Rollers on a common shaft slip against friction washers, and a coil spring sets how hard they grip. The operator sets that spring by hand with this part.

- Shaft: thread M10 x 1, turning at up to 60 rpm.
- Spring: 13 mm outside and 11.2 mm inside. It is 14 mm long at the normal setting, where it pushes with 5 N. Its rate is 0.73 N/mm.
- Adjustment: up to 6 mm tighter, about 9.4 N.
- The setting must hold while the shaft runs, and must be released with a small hex key.
- Nothing may stand out from the rim to catch film or fingers.
- The shaft's bearing begins 27 mm beyond the spring's outer end.

300 a year, for indoor use.

One turn on M10 x 1 moves the spring by 1 mm and changes its force by 0.73 N, about 15 % of the normal setting. That is fine enough to set by hand, so a plain round nut will do.

It is turned from aluminium 6061-T6 and anodised black. The load is less than 10 N, and ten turns of thread in a 10 mm thickness are far more than it needs; the thickness serves the fingers and the lock. The rim is 29 mm across for grip, with 1 mm chamfers. The flat face covers the whole end of the 13 mm spring. At the normal setting 17 mm stay free before the bearing.

A radial M3 thread runs from the rim to the bore. A steel screw tip straight on the shaft's thread would bruise it, and the nut could then bind at the next setting. So a 5 mm set screw presses on a brass plug, 2.4 mm across and 3 mm long, which goes in ahead of it through the same hole. Screw and plug are 8 mm long together and end 1.5 mm below the rim, so nothing sticks out. The model below shows only the nut.

The model, in OpenSCAD:

```openscad
// Clutch nut.

$fn = 96;

eps = 0.01;

diameter = 29;
height = 10;
chamfer = 1;
thread = 10;
set_screw = 3;

module body() {
    r = diameter / 2;
    rotate_extrude()
        polygon([
            [0, 0],
            [r - chamfer, 0],
            [r, chamfer],
            [r, height - chamfer],
            [r - chamfer, height],
            [0, height]
        ]);
}

difference() {
    body();

    translate([0, 0, -eps])
        cylinder(d = thread, h = height + 2 * eps);

    // for a 5 mm set screw on a brass plug, to lock the setting
    translate([15, 0, height / 2])
        rotate([0, -90, 0])
            cylinder(d = set_screw, h = 12);
}
```
